The tail of our tracked robot slopes down at 17 degrees and needs a removable cover for access to the motors and brakes. It carries no payload, only hands and a few fittings.

All lengths run down the slope from the fold where the flat deck ends. The hull is 350 mm wide and the slope 392 mm long. The cover must not touch the deck's rear edge, which ends at the fold. M6 threads are 157.5 mm either side of the middle at 56, 196 and 336 mm, and 52.5 mm either side at 15 and 377 mm. They have hard seats that keep the cover 2 mm above the rim. A 3 mm foam gasket, glued to the rim, is squeezed to 2 mm in that gap and keeps the rain out.

A stop button and a charge socket, both 22 mm panel fittings, sit 35 mm either side of the middle at 190 mm, and a 6 mm antenna bulkhead on the middle at 290 mm. Outdoor use; 100 a year.

Only a palm on the stop button and the foam load this cover. The foam must be soft: squeezed by a third, it then pushes with about 0.03 N/mm², or 0.9 N per mm along a rim 29 mm wide. Between bolts 140 mm apart that bows the sheet's edge, taken as a strip 32 mm wide and 2 mm thick, by about 0.9 x 140⁴ / (384 x 70,000 x 21) = 0.6 mm, which leaves the foam squeezed by 0.4 mm. So 2 mm of 5052-H32 is enough, and one person can raise it and unplug its leads. It is laser cut flat. It needs no folded edges, since ten bolts hold it to the rim.

The plate is 350 mm wide and starts 3 mm below the fold, which keeps it clear of the deck's edge. It ends with the slope, so it is 389 mm long.

Ten 7 mm holes take the M6 bolts with play for a welded hull. The panel fittings get 22.3 mm holes and the antenna 6.5 mm. Standard fittings seal themselves against a flat sheet, so no bosses are needed.

The laser leaves the rim sharp, and the program draws it so. It must be broken 0.3 mm on both faces after cutting, because hands grip it there, and then the plate is painted.

The part in build123d (millimetres):

```python
"""Hatch."""

from math import dist, radians, tan
from build123d import *

HULL_W, WALL = 350, 3
DECK_Z = 405
DECK_REAR = 295
TAIL_Y = 670
TAIL_SLOPE = 17
DECK_T, GASKET_GAP = 5, 2
HATCH_T = 2
HATCH_GAP = 3
DECK_BOLT_X = 157.5
HATCH_BOLTS, HATCH_END_SPAN, HATCH_END_IN = (56, 196, 336), 105, 15  # down the slope, and a pair at each end
COVER_HOLE = 7  # ISO 273 coarse; the holes for the rim nuts are drilled after welding
PANEL_HOLE, ANTENNA_HOLE = 22.3, 6.5  # 22 mm panel fittings to IEC 60947-5-1, SMA bulkhead
STOP_AT, CHARGE_AT, ANTENNA_AT = (-35, 190), (35, 190), (0, 290)  # across, and down the slope
INNER_W = HULL_W - 2 * WALL
RIM_Z = DECK_Z - DECK_T - GASKET_GAP
LEDGE_W = INNER_W - 2 * DECK_BOLT_X
RIDGE = (DECK_REAR, RIM_Z)
STERN = (TAIL_Y, RIM_Z - (TAIL_Y - DECK_REAR) * tan(radians(TAIL_SLOPE)))
SLOPE_L = dist(RIDGE, STERN)
SIDES = (1, -1)


def ears(span, at=(0, 0)):
    return [(at[0] + i * span / 2, at[1]) for i in (-1, 1)]


HATCH_ENDS = (HATCH_END_IN, SLOPE_L - HATCH_END_IN)
HATCH_HOLES = [*((s * DECK_BOLT_X, y) for s in SIDES for y in HATCH_BOLTS), *(spot for y in HATCH_ENDS for spot in ears(HATCH_END_SPAN, (0, y)))]
front = HATCH_GAP
rear = SLOPE_L
thickness = HATCH_T
holes = [(HATCH_HOLES, COVER_HOLE), ([STOP_AT, CHARGE_AT], PANEL_HOLE), ([ANTENNA_AT], ANTENNA_HOLE)]
window = 0

with BuildPart() as plate:
    with BuildSketch():
        with Locations((0, (front + rear) / 2)):
            inset = 2 * WALL if window else 0
            RectangleRounded(HULL_W - inset, rear - front - inset, 2)
            if window:
                RectangleRounded(INNER_W - 2 * LEDGE_W, rear - front - inset - 2 * window, 5, mode=Mode.SUBTRACT)
        for spots, d in holes:
            with Locations(*spots):
                Circle(d / 2, mode=Mode.SUBTRACT)
    extrude(amount=thickness)

result = plate.part
```
